- Holds a thrust bearing in its housing and closes the end of a linear axis.
- Measure z outward from the bearing's outer face.
- Bearing: only its outer ring may be pressed, on the flat between 29.2 and 33.4 mm diameter. The seal inside this flat lies 0.3 mm deeper. The inner ring, 17.7 mm in diameter, turns.
- Housing: M36 × 1.5 thread from the bearing to the housing's face at z = 12.5; the lid shouldn't project.
- Inside, a rotating lock nut 18 mm in diameter and the shaft's end reach z = 8.1.
- Axial load 7,000 N in service, outward.
- Dry chips outside; they mustn't reach the bearing.
- Removable from the end for bearing service.
- One per axis, 1,500 axes a year.

The lid is a screw plug and a cap in one, turned from free-cutting steel and blackened.

Its nose, 33.5 mm outside and 23 mm inside, covers the whole flat of the outer ring and stays clear of the turning parts. The 23 mm bore is 9 mm deep: 2.5 mm round the lock nut and 0.9 mm beyond the shaft. A 3 mm floor closes it against chips.

Overall length is 12 mm, so the lid ends 0.5 mm below the housing's face. After the 3 mm nose and the chamfers, 6.75 mm of full thread remains: 7,000 / (π × 36 × 6.75 / 2) = 18 MPa in shear.

Four blind holes, 3 mm wide and 4 mm deep, lie on a 29 mm circle over the thick rim. A pin spanner turns the lid there without piercing the bore.

CAD program (FreeCAD, mm):

```python
"""Bearing lid."""

import math

import FreeCAD as App
import Part
from FreeCAD import Vector

RING_CHAMFER = 1
FIXED = (10, 34, 20)
FIXED_X = 4.5
BOSS_T = 37
LID_D = 36
LID_SUNK = 0.5
LID_PINS = 29
LID_NOSE = 3
LID_ROOM = 23
LID_FLOOR = 3
PIN_HOLE, PIN_ANGLE = (3, 4), 25  # for a pin spanner: diameter, depth
LID_L = BOSS_T - LID_SUNK - FIXED_X - FIXED[2]
LID = (LID_D, LID_L, LID_NOSE, FIXED[1] - 0.5, LID_ROOM, LID_L - LID_FLOOR, LID_PINS)


def sink(d, depth, location):
    """A flat-bottomed hole under the location."""
    return Part.makeCylinder(d / 2, depth, location - Vector(0, 0, depth))


def turned(*profile):
    """A round piece from its half section of (radius, z)."""
    points = [Vector(r, 0, z) for r, z in profile]
    face = Part.Face(Part.makePolygon(points + points[:1]))
    return face.revolve(Vector(0, 0, 0), Vector(0, 0, 1), 360)


def threaded_ring(d, length, nose, nose_d, bore, depth, pins):
    """A fine-threaded plug whose plain nose, at z = 0, clamps; four holes take a pin spanner."""
    ring = turned((0, 0), (nose_d / 2, 0), (nose_d / 2, nose), (d / 2, nose + (d - nose_d) / 2),
                  (d / 2, length - RING_CHAMFER), (d / 2 - RING_CHAMFER, length), (0, length))
    cuts = [Part.makeCylinder(bore / 2, depth)]
    for i in range(4):
        angle = math.radians(PIN_ANGLE + i * 90)
        location = Vector(pins / 2 * math.cos(angle), pins / 2 * math.sin(angle), length)
        cuts.append(sink(*PIN_HOLE, location))
    return ring.cut(cuts)


result = threaded_ring(*LID)
Part.show(result)
```
